The crank of a school model has a shaft, an arm and a handle. This is the arm. Distances are measured along it from the shaft's axis.

- The shaft is 5.5 mm square and passes along the arm's side, at right angles. The two must stay square and must not slip.
- The handle, 6 mm round, crosses the opposite side at 27 mm. It has its own notch, 5.5 mm wide, that receives the arm.
- Each joint is taken apart by hand for repair, and its binding needs about 6 mm of arm on either side of the centre.
- A pupil may push the handle with 4 N sideways, 36 mm ahead of the arm.
- The desk is 40 mm below the shaft. Keep the whole arm within 38 mm of the axis.
- 60 a year, indoors.

The handle's notch asks for a stick 5.5 mm wide, so I saw the arm from planed maple strip, 5.5 mm square. Its length is 60 mm: 35 mm on the handle's side, which leaves 8 mm past the handle for the binding, and 25 mm on the other. The far corner sweeps about 36 mm and clears the desk.

A notch 5.5 mm wide and 1.5 mm deep takes the shaft as a push fit. It sets the right angle and stops slipping, while a rubber band wound round both sticks holds them together and comes off by hand. A screw hole would leave only about 1 mm of wood on each side.

The notch leaves 4 mm of thickness. There the push gives 4 × 27 / 14.7 = 7 MPa in bending, and its twist of 144 N mm about 7 MPa in shear. Maple carries both. Tumbling breaks the edges.

The part in CadQuery (millimetres):

```python
"""Arm. z runs along it from the end of its 25 mm side: the shaft's axis is at z = 25, the handle's at z = 52."""

import cadquery as cq

STICK = 5.5
ARM_L = 60
ARM_TAIL = 25
NOTCH_DEPTH = 1.5  # the arm is notched for the shaft and the handle for the arm, a push fit; under the bands


def notch(width, along):
    """The section of the notch that takes a square stick, in the -x side of a stick of that width."""
    return cq.Workplane("XZ").moveTo(-width / 2, along).rect(2 * NOTCH_DEPTH, STICK)


shaft_notch = notch(STICK, ARM_TAIL)
arm = (
    cq.Workplane("XY")
    .rect(STICK, STICK)
    .extrude(ARM_L)
    .cut(shaft_notch.extrude(STICK, both=True))
)

result = arm
```
